On a hand-pumped crimping tool, this post carries the pump lever's pivot above the body and stops the lever when it is fully open. From the pivot's axis, the body's flat lies 21 mm below and reaches 11 mm ahead, a 10 mm hole goes 14 mm into it straight below the pivot, a 5 mm spring pin crosses that hole 27.5 mm down, and the pump's gland begins 12.3 mm behind; the lever has cheeks 14 mm apart and a 7.95 mm pin. Pumping pulls the post away from the body with 4.9 kN, and a 150 N snatch, 288 mm out on the lever, drives the end of the lever's 3 mm thick back against the stop, 8.5 mm ahead of the pivot and 8.5 to 11.5 mm outside it in the lever's own directions, with the lever at 49.5 degrees to the flat. Yearly number: 4,000.

The snatch is the harder case: 150 N × 288 mm = 43 Nm about the pivot, or about 46 Nm at the body's flat, tips the post. If the shank took all of it, its 9.32 mm undercut would see 570 MPa, so the post is hardened 42CrMo4. The undercut's 0.6 mm radius turns outwards, from 9.32 mm on the shank to 10.52 mm on the foot. Turned inwards, it would leave only 8.12 mm at the foot, with a sharp notch, where the same moment makes about 870 MPa. The radius reaches past the edge of the 10 mm hole, so the body's designer is asked for a 0.5 mm chamfer at the hole's mouth to clear it.

A slanted stop lug beside a rounded eye would take much milling from bar. Investment casting gives both, and only the shank and the two holes are cut afterwards.

The shank is 9.92 mm across and 13.5 mm long, with a 5 mm cross hole. The spring pin there holds the 4.9 kN pull and keeps the post square. A foot 20 mm long sits on the flat and helps against tipping. The post is 13.2 mm wide, 0.4 mm clear of each cheek, and its eye is 8.1 mm.

The lug is 11 mm wide and meets about 2.5 mm of the lever's edge. With some 4.4 kN on it, that is 160 MPa.

The model, in CadQuery:

```python
"""Post, from the pivot's axis: x points ahead and y down into the body.

FLAT_Y, PIVOT_Y and POST_PIN_Y are measured from the tool's axis instead.
"""

from math import cos, radians, sin, tan

import cadquery as cq

FLAT_Y = -26
PIVOT_Y = -47
POST_HOLE_D, POST_PIN, POST_PIN_Y = 10, (5, 24), -19.5  # a spring pin holds the post down and square
LEVER_ANGLE, SWING = 19.5, 30
BACK_Y = -11.5
NOSE_X = 8.5
POST_REAR, POST_FRONT, POST_W, POST_TOP_R, POST_EDGE_R = -9.5, 10.5, 13.2, 7.5, 2
POST_EYE_D, POST_SHANK_D, POST_SHANK_L = 8.1, POST_HOLE_D - 0.08, 13.5
LUG_W, LUG_L = 11, 15


def on_lever(x, y, swing=0):
    """Where a point of the lever lies, seen from the pivot."""
    a = radians(LEVER_ANGLE + swing)
    return x * cos(a) - y * sin(a), x * sin(a) + y * cos(a)


POST_FOOT = FLAT_Y - PIVOT_Y
POST_END = POST_FOOT + POST_SHANK_L


def post_block():
    """The post above its seat, from the pivot. At full swing the end of the lever's back butts on its lug."""
    foot, face = POST_FOOT, NOSE_X + 0.1  # with room for the lever's coat
    rear = (-POST_TOP_R, -POST_TOP_R)
    top = (POST_TOP_R * tan(radians(LEVER_ANGLE + SWING) / 2), -POST_TOP_R)
    root, *lug = [
        on_lever(x, y, SWING)
        for x, y in ((face + 0.5, -POST_TOP_R), (face, -4), (face, BACK_Y + 0.5), (face + 1.5, BACK_Y + 1))
    ]
    profile = (
        cq.Sketch()
        .polygon([(POST_FRONT, foot), (POST_REAR, foot), rear, top, root, (POST_FRONT, foot)])
        .vertices(cq.selectors.NearestToPointSelector((*rear, 0)))
        .fillet(POST_TOP_R - 0.5)
        .reset()
        .vertices(cq.selectors.NearestToPointSelector((*top, 0)))
        .fillet(POST_TOP_R)
        .reset()
    )
    block = (
        cq.Workplane("XY", origin=(0, 0, -POST_W / 2))
        .placeSketch(profile)
        .extrude(POST_W)
        .faces("|Z")
        .edges("not >Y")
        .fillet(POST_EDGE_R)
    )
    return block.union(
        cq.Workplane("XY", origin=(0, 0, -LUG_W / 2))
        .polyline([*lug, (POST_FRONT - 1, LUG_L)])
        .close()
        .extrude(LUG_W)
    )


# Undercut where the shank meets the foot; its radius is added once the two are joined
shank_r = POST_SHANK_D / 2
shank = (
    cq.Workplane("XY")
    .moveTo(0, POST_END)
    .lineTo(shank_r - 0.5, POST_END)
    .lineTo(shank_r, POST_END - 0.5)
    .lineTo(shank_r, POST_FOOT + 2.5)
    .lineTo(shank_r - 0.3, POST_FOOT + 1.4)
    .lineTo(shank_r - 0.3, POST_FOOT)
    .lineTo(0, POST_FOOT)
    .close()
    .revolve(360, (0, 0, 0), (0, 1, 0))
)

holes = cq.Workplane("XY", origin=(0, 0, -POST_W))
eye = holes.circle(POST_EYE_D / 2).extrude(2 * POST_W)
pin = (
    cq.Workplane("XY", origin=(0, POST_PIN_Y - PIVOT_Y, -POST_W))
    .circle(POST_PIN[0] / 2)
    .extrude(2 * POST_W)
)

# The undercut's radius runs out onto the foot, to 10.52 mm; the body's hole needs a 0.5 mm chamfer to clear it
post = (
    post_block()
    .union(shank)
    .edges(cq.selectors.NearestToPointSelector((0, POST_FOOT, 0)))
    .fillet(0.6)
)

result = post.cut(eye).cut(pin)
```
